Two upright posts carry the sensor head of a driverless truck. Each is a rectangular steel tube, 100 x 50 mm outside with 4 mm walls and 8 mm corners. Both ends of each need a piece that lets the tube be bolted down at the foot and the head be bolted on at the top: 800 pieces a year, preferably all alike.

- The plates that it meets have clearance holes for M12 screws on the tube's long centre line, 32 mm each side of its middle. The screws come from the far side and reach 12 to 14 mm in.
- The inside of the tube can't be reached once the ends are closed.
- At the foot, a flat steel wall lies against one long side of the tube, from the level of the tube's closed end upward. Nothing may stand out from the tube there.
- At the top, one or two leads of up to 7 mm come out of the tube in the middle, with plugs up to 13 mm across.
- Someone leaning on the head can put 270 N m on one post's end, along its long side.

Nuts inside the tube can't be held, so the piece must carry the threads itself. A plate 12.7 mm thick gives M12 about one diameter of thread.

The leaning moment pulls one screw with 270 / 0.064 = 4.2 kN. The screw sits 16 mm from the middle of the tube's end wall, so the plate bends there with 67 N m across 42 mm, about 60 MPa. S235 is enough.

I cut the plate by laser to the tube's own outline, 100 x 50 mm with 8 mm corners, and weld it over the end. The threads are tapped afterwards, so the weld can't distort them.

The plate is flush with the tube, so a fillet has no ledge to lie on, and a bead on square edges would hold the post off the wall at its foot, or be mostly ground away. So the edge that meets the tube has a 3 mm bevel at 45 degrees all round; the weld fills it and is dressed flush. On the end wall alone it carries 4.2 kN on 42 x 3 mm, about 33 MPa. The holes are symmetrical, so the same plate, turned over, has its bevel toward the tube at the other end too.

A 30 mm hole in the middle lets the leads through, plugs first. The foot doesn't need it, but one part for all four ends saves sorting left from right and top from bottom.

The part in CadQuery (millimetres):

```python
"""Post plug."""

import cadquery as cq

SIDES = (-1, 1)
LUG = 12.7
POST_L = 100
POST_W = 50
POST_R = 8
POST_PLUG_PITCH, POST_BORE = 64, 30
WELD_BEVEL = 3  # at 45 degrees; the weld fills it and is dressed flush

plug = (
    cq.Workplane("XY")
    .box(POST_L, POST_W, LUG, centered=(True, True, False))
    .edges("|Z")
    .fillet(POST_R)
    .faces(">Z")
    .edges()
    .chamfer(WELD_BEVEL)  # this side meets the tube
    .faces(">Z")
    .workplane(origin=(0, 0, LUG))
    .hole(POST_BORE)
    .pushPoints([(s * POST_PLUG_PITCH / 2, 0) for s in SIDES])
    .hole(12)
)

result = plug
```
